This cover closes the rear of a rotary table's iron housing against flood coolant (IP66), holds up to 10 kPa of purge air, and carries the connectors; 60 are needed a year. A 1 mm NBR gasket, 12 mm wide round the edge and squeezed to 0.8 mm, lies between cover and housing. In mm from the centreline and the foot's underside, with x to the right as seen from inside the housing, the housing's edge is a crown of R112 about (0, 235), flanks at 20° out to ±159, and a bottom at 11 with R30 corners; its M6 threads lie on R106 about (0, 235) at 30, 60, 90, 120 and 150°, and at (±29, 17), (±87, 17), (±146, 24), (±153, 68), (±153, 119), (±133.5, 178) and (±113.9, 232). Seven M20 × 1.5 fittings with 9 mm threads sit at height 50, x = −134, −100, −55, −18, 18, 55 and 100; inside, M3 screws hold a board on 76 × 68 about (−88, 110) and valves at (116, 127.5), (93, 112.5), (116, 97.5) and (93, 82.5), and two M4 screws hold earth lugs.

The cover must seal a large, odd outline and hold threads without leaking through them. I mill it from 6061-T6 plate, which is light to draw off and needs no tooling at 60 a year.

The thickness is 9 mm, so each M20 × 1.5 fitting engages over its full thread, six turns. The M3 threads are 6 mm deep and their drills stop at 7 mm, leaving 2 mm of metal. The M4 earth threads leave 1.4 mm. Both hold for flat-bottomed holes, so a flat-bottomed drill finishes them: a 118° point would leave only 1.2 mm and 0.4 mm. No inside screw opens a path for coolant.

Purge pressure is small: 10 kPa on about 0.09 m² is 0.9 kN, shared by nineteen M6 screws in 6.6 mm holes. A flat plate without ribs is enough.

All blind threads open on the inner face, so one set-up with that face up cuts outline and holes. The plate is anodised, with the earth lugs' pads masked to keep bare metal.

CAD program (build123d, mm):

```python
"""Rear cover, lying on its outer face (z = 0): x is as seen from inside the housing, and y is the height above the foot's underside."""

from math import cos, radians, sin, tan
from build123d import *

CENTRE_HEIGHT = 235
CROWN_R = 112
FOOT_HALF = 159
FLARE_ANGLE = 20
FLARE_CORNER = 30
FLARE_BOTTOM = 11
REAR_COVER = 9
COVER_SCREW_INSET = 6
SOCKET_Z = 50
SOCKET_X = {"breather": -134, "signal": -100, "rotary power": -55, "rotary encoder": -18, "tilt encoder": 18, "tilt power": 55, "air": 100}
BOARD_AT = (-88, 110)
BOARD_HOLES = (38, 34)
VALVES_AT = [(92, 120), (92, 90)]
VALVE_SCREWS = [(24, 7.5), (1, -7.5)]
COVER_EARTHS, EARTH_THREAD = [(20, 71, 90), (-26, 122, 0)], 6.2  # place, and the lug's angle
CLEAR = {3: 3.4, 4: 4.5, 5: 5.5, 6: 6.6, 8: 9}
PITCH = {3: 0.5, 4: 0.7, 5: 0.8, 6: 1, 8: 1.25, 10: 1, 12: 1.75}
TAP_DRILL = {3: 2.5, 4: 3.3, 5: 4.2, 6: 5, 8: 6.8, 10: 9, 12: 10.2}


def polar(r, angle):
    return r * cos(radians(angle)), r * sin(radians(angle))


def corners(x, y):
    return [(x, y), (-x, y), (-x, -y), (x, -y)]


def flare_outline(inset=0):
    """The housing's rear section: the crown, two slanted flanks and a flat bottom."""
    r, half, bottom, corner = CROWN_R - inset, FOOT_HALF - inset, FLARE_BOTTOM + inset, max(FLARE_CORNER - inset, 5)
    x, z = polar(r, FLARE_ANGLE)
    knee = CENTRE_HEIGHT + z - (half - x) / tan(radians(FLARE_ANGLE))
    with BuildSketch() as sketch:
        with BuildLine():
            FilletPolyline((x, CENTRE_HEIGHT + z), (half, knee), (half, bottom), (-half, bottom), (-half, knee), (-x, CENTRE_HEIGHT + z), radius=corner)
            ThreePointArc((-x, CENTRE_HEIGHT + z), (0, CENTRE_HEIGHT + r), (x, CENTRE_HEIGHT + z))
        make_face()
    return sketch.sketch


def holes(points, d, start, end, frame=Plane.XY):
    """Cutters for a pattern of plain holes along the frame's z."""
    way = 1 if end > start else -1
    return [Solid.make_cylinder(d / 2, abs(end - start), Plane(frame.from_local_coords((*p, start)), z_dir=frame.z_dir * way)) for p in points]


def tapped(points, d, start, length, frame=Plane.XY):
    """Cutters for blind tapped holes: the thread, and the tap drill two pitches deeper."""
    pitch = PITCH[d]
    return holes(points, d, start, start + length, frame) + holes(points, TAP_DRILL[d], start, start + length + (2 * pitch if length > 0 else -2 * pitch), frame)


def cover_screws():
    """The rear cover's screws: five round the crown, five down each flank and four along the bottom."""
    r, half, bottom = CROWN_R - COVER_SCREW_INSET, FOOT_HALF - COVER_SCREW_INSET, FLARE_BOTTOM + COVER_SCREW_INSET
    x, z = polar(r, FLARE_ANGLE)
    corner = polar(FLARE_CORNER - COVER_SCREW_INSET, -45)
    side = [(x + (CENTRE_HEIGHT + z - h) * tan(radians(FLARE_ANGLE)), h) for h in (232, 178)] + [(half, 119), (half, 68), (FOOT_HALF - FLARE_CORNER + corner[0], FLARE_BOTTOM + FLARE_CORNER + corner[1]), (87, bottom), (29, bottom)]
    crown = [(x, CENTRE_HEIGHT + z) for x, z in (polar(r, angle) for angle in range(30, 180, 30))]
    return side[::-1] + crown + [(-x, z) for x, z in side]


def cover_studs():
    """M3 threads inside the rear cover: the board's standoffs and the valves."""
    return {"board": [(BOARD_AT[0] + x, BOARD_AT[1] + y) for x, y in corners(*BOARD_HOLES)], "valves": [(a + x, b + y) for a, b in VALVES_AT for x, y in VALVE_SCREWS]}


with BuildPart() as cover:
    extrude(flare_outline(), REAR_COVER, dir=(0, 0, 1))
    add(holes(cover_screws(), CLEAR[6], 0, REAR_COVER), mode=Mode.SUBTRACT)
    add(holes([(x, SOCKET_Z) for x in SOCKET_X.values()], 20, 0, REAR_COVER), mode=Mode.SUBTRACT)  # M20 x 1.5
    add(tapped(sum(cover_studs().values(), []), 3, REAR_COVER, -6), mode=Mode.SUBTRACT)
    add(tapped([p[:2] for p in COVER_EARTHS], 4, REAR_COVER, -EARTH_THREAD), mode=Mode.SUBTRACT)

result = cover.part
```
